- Cools the motor electronics of a welding carriage through the wall of their box, and lets a fan breathe while keeping fingers out.
- Datum: middle of the wall's lower edge, outer face. The wall is 197 mm wide, 108 mm high and 2.28 mm thick.
- Heat enters from inside at (-16, 46) and (25, 34) mm: a motor bridge with 2.1 A at its limit and a regulator with up to 2.5 W.
- Fan opening: 36 mm diameter at (-72, 47). Air goes inward.
- Air outlets in the wall reach up to 21.5 mm and must stay open.
- M4 threads behind the wall, 4.76 mm deep, at (±88.2, 73) and (0, 97.7).
- Two M4 pan heads, 8 mm across, stand on the wall's outer face at (±88.2, 20).
- 40 °C, spatter, dust, knocks.
- 200 a year.

Fins along the whole wall call for a sawn extrusion. A year's need is only 39 m of profile, and 6063 extrudes well into thin fins. It is 195 mm long and 80.4 mm high, and starts 24.5 mm up, above the air outlets and 0.5 mm clear of the two pan heads.

Eleven fins, 2.4 mm thick, stand on a 4 mm base with 5.4 mm gaps. Their ten channels give about 0.08 m² of surface. Whether that suffices at 40 °C is to be tested.

A 36 mm pocket is milled 7 mm deep from the back. It goes through the base and 3 mm into the fins, so air reaches the fan from between them. The remaining 16 mm of fin depth bridges the opening and serves as the guard.

The three screws sit in 11 mm counterbores through the fins and clamp 3.5 mm of base, so short M4 screws do and their heads are sheltered. The surface is anodised.

CAD program (build123d, mm):

```python
"""Heat sink.

The origin is the middle of its lower back edge, 24.5 mm above the brief's datum.
y points out of the wall, z up, and x to the left as seen from outside.
"""

from build123d import *

X, Y, Z = Vector(1, 0, 0), Vector(0, 1, 0), Vector(0, 0, 1)
BOTH = (-1, 1)
CUT = Mode.SUBTRACT
SHEET = 2.28
CLEAR = {2.5: 2.9, 3: 3.4, 4: 4.5, 5: 5.5, 6: 6.6, 8: 9}
BRACKET_HOLE = 8
DRIVE_L = 197
DRIVE_W = 152
DRIVE_H = 108
DRIVE_IN_X, DRIVE_IN_Y = DRIVE_L / 2 - SHEET, DRIVE_W / 2 - SHEET
DRIVE_BRACKET_ZS = (20, 73)
FAN_AT = (-72, 47)
INTAKE_D = 36
SINK_L, SINK_Z, SINK_BASE, SINK_DEPTH, FINS, FIN_PITCH, FIN_T = 195, 24.5, 4, 23, 11, 7.8, 2.4


def at(origin, up=Z, across=None):
    """The place whose z axis is up and whose x axis is across."""
    return Plane(origin=origin, x_dir=across, z_dir=up).location


def drill(points, out, d, depth, mouth=None):
    """Holes into a face that looks along out, countersunk to the diameter mouth."""
    with Locations(*(at(p, out) for p in points)):
        Cylinder(d / 2, depth, align=(Align.CENTER, Align.CENTER, Align.MAX), mode=CUT)
        if mouth:
            Cone(d / 2, mouth / 2, (mouth - d) / 2, align=(Align.CENTER, Align.CENTER, Align.MAX), mode=CUT)


DRIVE_BRACKETS = [
    bracket
    for sy in BOTH
    for bracket in (
        *((Vector(sx * DRIVE_IN_X, sy * DRIVE_IN_Y, z), X * -sx, Y * -sy) for z in DRIVE_BRACKET_ZS for sx in BOTH),
        (Vector(0, sy * DRIVE_IN_Y, DRIVE_H - SHEET), -Z, Y * -sy),
    )
]


def panel_screw(heel, wall, panel, grip=SHEET):
    return heel + wall * BRACKET_HOLE - panel * grip, -panel


SINK_BRACKETS = DRIVE_BRACKETS[7:]
SINK_SEAT = Vector(0, DRIVE_W / 2, SINK_Z)
SINK_H = (FINS - 1) * FIN_PITCH + FIN_T
INTAKE, INTAKE_DEPTH = Vector(FAN_AT[0], 0, FAN_AT[1] - SINK_Z), SINK_BASE + 3


def sink_section():
    with BuildSketch() as section:
        Rectangle(SINK_DEPTH, SINK_H, align=Align.MIN)
        with Locations(*((SINK_DEPTH, (k + 0.5) * FIN_PITCH + FIN_T / 2) for k in range(FINS - 1))):
            SlotOverall(2 * (SINK_DEPTH - SINK_BASE), FIN_PITCH - FIN_T, mode=CUT)
    return section.sketch


screws = [panel_screw(*b, SHEET + SINK_DEPTH)[0] - SINK_SEAT for b in SINK_BRACKETS]
with BuildPart() as heat_sink:
    extrude(Plane.YZ * sink_section(), SINK_L / 2, both=True)
    drill(screws, Y, 11, SINK_DEPTH - SINK_BASE + 0.5)
    drill(screws, Y, CLEAR[4], SINK_DEPTH)
    drill([INTAKE], -Y, INTAKE_D, INTAKE_DEPTH)  # the fins are the fan's guard

result = heat_sink.part
```
